- Carries a ring magnet beside a piston, so that outside switches can sense its position.
- Datum: the piston rod's shoulder, 3.95 mm across; measure rearward. The piston's front face is at 4 mm.
- The rod's M3 end passes through and clamps the stack with about 0.33 kN.
- The neodymium ring is 7 mm outside, 4.6 mm inside, 2 mm thick. It is brittle and must carry no clamping force.
- A 7 mm rubber cushion rests on the front; its blows may reach about 120 N.
- The cylinder bore is 8 mm, and air must flow past to a side drilling.
- One per product, 3,000 a year.

The part must not draw the magnet's field away from the switches, so it is non-magnetic: 6061 bar, turned.

A 4.5 mm spigot, 2.1 mm long, carries the ring and is 0.1 mm longer than the ring is thick. The piston therefore clamps the spigot and the magnet stays loose by 0.1 mm. In front, a 7 mm flange, 1.9 mm thick, traps the ring and backs the cushion. It leaves 0.5 mm all round in the bore for air.

The hole is 3.1 mm with a 3.5 mm mouth at the front. The rod's shoulder then seats on a ring from 3.5 to 3.95 mm, 2.6 mm², and 333 N gives about 127 MPa. That is the highest stress here, and 6061-T6 holds it without yielding.

CAD program (CadQuery, mm):

```python
"""Magnet holder. Its spigot, not the brittle magnet, takes the piston's clamping force.

z runs forward from the piston's front face; the rod's shoulder, the brief's datum, is at z = 4.
"""

import cadquery as cq

EDGE = 0.2  # broken edges
COLLAR_D, COLLAR_L, COLLAR_BORE, COLLAR_MOUTH = 7, 4, 3.1, 3.5  # flange, whole length, hole and its mouth; air passes round the flange
MAGNET_BORE, MAGNET_T, MAGNET_PLAY = 4.6, 2, 0.1

spigot = MAGNET_T + MAGNET_PLAY
holder = (
    cq.Workplane("XY")
    .circle((MAGNET_BORE - MAGNET_PLAY) / 2)
    .extrude(spigot)
    .faces(">Z")
    .workplane()
    .circle(COLLAR_D / 2)
    .extrude(COLLAR_L - spigot)
    .faces("<Z or >Z")
    .edges()
    .chamfer(EDGE)
    .faces(">Z")
    .workplane()
    .cskHole(COLLAR_BORE, COLLAR_MOUTH, 90)
)

result = holder
```
